To shorten an air cylinder's stroke, a stop on the rear of its rod meets the cylinder's nose; this part holds the soft pad that touches. Its front face is the datum. The pad is 15 mm across and has a stem 10 mm in diameter and 3.5 mm long, with a 10.7 mm bead near its end. At the shortest stroke the 5.96 mm rod is smooth up to about 10 mm behind the datum, then M6 up to its end at 36.2 mm. The stop must screw back 10 mm from there, with at least 4 mm of a 5.2 mm lock nut still on the thread behind it. It takes 173 N in work, is held by a spanner while the nut is tightened to 4 N m, and meets coolant mist. 20,000 a year.

The stop has to reach forward over smooth rod, so only its rear 9 mm are threaded. The front 12 mm are bored to 6.6 mm, which clears the rod by 0.3 mm all round.

A length of 21 mm lets the lock nut end flush with the rod when the sleeve is 10 mm back. Nine turns of M6 carry 173 N with ease, and the nut jams against the flat rear face.

At the front, a seat 10 mm across and 4.5 mm deep takes the pad's stem, and a 10.9 mm groove takes its bead. The face round the seat supports the pad out to 15 mm.

Six flats, 14 mm across and 6 mm long, are milled at the rear for the spanner. Free-cutting steel suits this turned, bored and tapped piece. Zinc plating protects it.

CAD program (FreeCAD, mm):

```python
"""Stop sleeve."""

import math

import FreeCAD as App
import Part
from FreeCAD import Vector

EDGE = 0.2
POINT = 0.3  # length of a 118 degree drill point, in diameters
ROD_D = 6
STOP_D, STOP_L, STOP_AF, STOP_FLAT_L, STOP_CH = 15, 21, 14, 6, 0.7
STOP_BORE, STOP_THREAD = 6.6, 9
PLUG_D = 10
PLUG_L = 3.5
PLUG_SEAT_L = 4.5
BEAD_D = 10.7
BEAD_L = 1.5


def drilling(d, depth):
    """A drilled hole with its 118 degree point, up from z = 0."""
    hole = Part.makeCylinder(d / 2, depth)
    point = Part.makeCone(d / 2, 0, POINT * d, Vector(0, 0, depth))
    return hole.fuse(point)


sleeve = Part.makeCylinder(STOP_D / 2, STOP_L)
top_edges = [e for e in sleeve.Edges if e.BoundBox.ZMin > STOP_L - 0.01]
sleeve = sleeve.makeChamfer(STOP_CH, top_edges)
sleeve = sleeve.cut(Part.makeCylinder(ROD_D / 2, STOP_L))
sleeve = sleeve.cut(drilling(STOP_BORE, STOP_L - STOP_THREAD))  # passes over the smooth rod
sleeve = sleeve.cut(Part.makeCylinder(PLUG_D / 2, PLUG_SEAT_L))
sleeve = sleeve.cut(
    Part.makeCylinder((BEAD_D + EDGE) / 2, BEAD_L, Vector(0, 0, PLUG_L - BEAD_L))
)  # takes the bumper's bead

flat_z = STOP_L - STOP_FLAT_L
corner_r = STOP_AF / 2 / math.cos(math.radians(30))
corners = [
    Vector(
        corner_r * math.cos(math.radians(60 * i)),
        corner_r * math.sin(math.radians(60 * i)),
        flat_z,
    )
    for i in range(6)
]
hexagon = Part.Face(Part.makePolygon(corners + corners[:1]))
flats = Part.makeCylinder(STOP_D, STOP_FLAT_L, Vector(0, 0, flat_z))
flats = flats.cut(hexagon.extrude(Vector(0, 0, STOP_FLAT_L)))
sleeve = sleeve.cut(flats)

result = sleeve.removeSplitter()
Part.show(result)
```
